Each pulley housing on our linear axis has a window in its outer end, 18 mm wide and 25 mm high, through which the belt is led round the pulley. Please design the plate that closes it; we need 400 a year.

The end face is 78 mm wide. A shallow groove along the top leaves 40 mm of height in the middle. The window's centre is 22 mm above the foot. M3 threads are at ±15.5 mm from the centre plane, 8 and 34 mm above the foot. Nothing may stand proud of the end face; the housing will be recessed to suit your plate. It carries no load, comes off only for a belt change, and lives in a dry hall.

With no load to carry, the plate only has to cover the window and seat its screws. It is cut by laser from 2 mm 5052 sheet and stays flat.

The screws set the outline. With 4.5 mm from each hole's centre to the edge, it comes to 40 × 35 mm, with 3.5 mm corners. Its middle is 21 mm above the foot, so it reaches 38.5 mm up and stays below the groove.

Countersunk M3 screws keep the face flush. Their 6.7 mm countersinks go 1.7 mm deep, which 2 mm sheet just holds.

CAD program (CadQuery, mm):

```python
"""Hatch. x = 0 is its outer face, flush with the block's end."""

import cadquery as cq

CLEAR = {2: 2.4, 2.5: 2.7, 3: 3.4, 4: 4.5, 5: 5.5, 6: 6.6}
SUNK_HEAD = 2.24  # ISO 10642, times the thread's diameter
HATCH_W = 40
HATCH_H = 35
HATCH_T = 2
HATCH_R = 3.5
HATCH_Z = 21
HATCH_SCREWS = [(y, HATCH_Z + z) for y in (-15.5, 15.5) for z in (-13, 13)]


hatch = (
    cq.Workplane("YZ")
    .moveTo(0, HATCH_Z)
    .rect(HATCH_W, HATCH_H)
    .extrude(-HATCH_T)
    .edges("|X")
    .fillet(HATCH_R)
    .pushPoints(HATCH_SCREWS)
    .cskHole(CLEAR[3], SUNK_HEAD * 3, 90)
)

result = hatch
```
